A food conveyor's belt, 540 mm wide and 2 mm thick, turns round an idle drum at its tail. We want the drum's outer shell, 12 a year. The drum's axis lies 62 mm below the belt's upper face. Two steel discs, 107.6 mm in diameter and 6 mm thick, carry the shell on a shaft; their outer faces are 284 mm either side of the middle. The bearings leave 590 mm between them. Both belt strands together pull with 3 kN, and the belt must stay centred without side guides. The drum is wet-wiped and meets crumbs.

The axis height less the belt's thickness gives a radius of 60 mm, and the discs give a bore of 108 mm. That is a 6 mm wall, so I start from 304 tube and turn the outside.

The shell is 580 mm long. It overlaps the belt by 20 mm at each edge for wander and leaves 5 mm to each bearing. The discs sit 6 mm inside the ends, which gives the weld a sheltered corner.

To centre the belt, the last 140 mm at each end taper by 0.5 mm in radius, with 300 mm of plain cylinder between. The belt rests on 120 mm of each taper, enough to steer it.

Strength does not set the wall: 3,000 x 568 / 8 is 213 N m, and on a section modulus of 58,300 mm³ that is 4 MPa.

The part in build123d (millimetres):

```python
"""Tail shell. The drum's axis is z, with z = 0 at one end of the shell, so the drum's middle is at z = 290."""

from build123d import *

DRUM_D = 120
DRUM_L = 580
DRUM_BORE = 108
CROWN = 0.5
CROWN_L = 140
DRUM_CROWN = [(DRUM_D / 2 - CROWN, 0), (DRUM_D / 2, CROWN_L), (DRUM_D / 2, DRUM_L - CROWN_L), (DRUM_D / 2 - CROWN, DRUM_L)]


def outline(corners, plane=Plane.XY):
    """A polygon whose corners are (x, y) or (x, y, radius)."""
    with BuildSketch(plane, mode=Mode.PRIVATE) as sketch:
        Polygon(*[c[:2] for c in corners], align=None)
        for x, y, r in (c for c in corners if len(c) == 3):
            fillet(sketch.vertices().sort_by_distance((x, y, 0))[0], r)
    return sketch.sketch


def spin(profile, mode=Mode.ADD):
    """Revolves (radius, z) corners about the z axis."""
    revolve(outline(profile, Plane.XZ), Axis.Z, mode=mode)


with BuildPart() as part:
    spin([(DRUM_BORE / 2, 0), *DRUM_CROWN, (DRUM_BORE / 2, DRUM_L)])

result = part.part
```
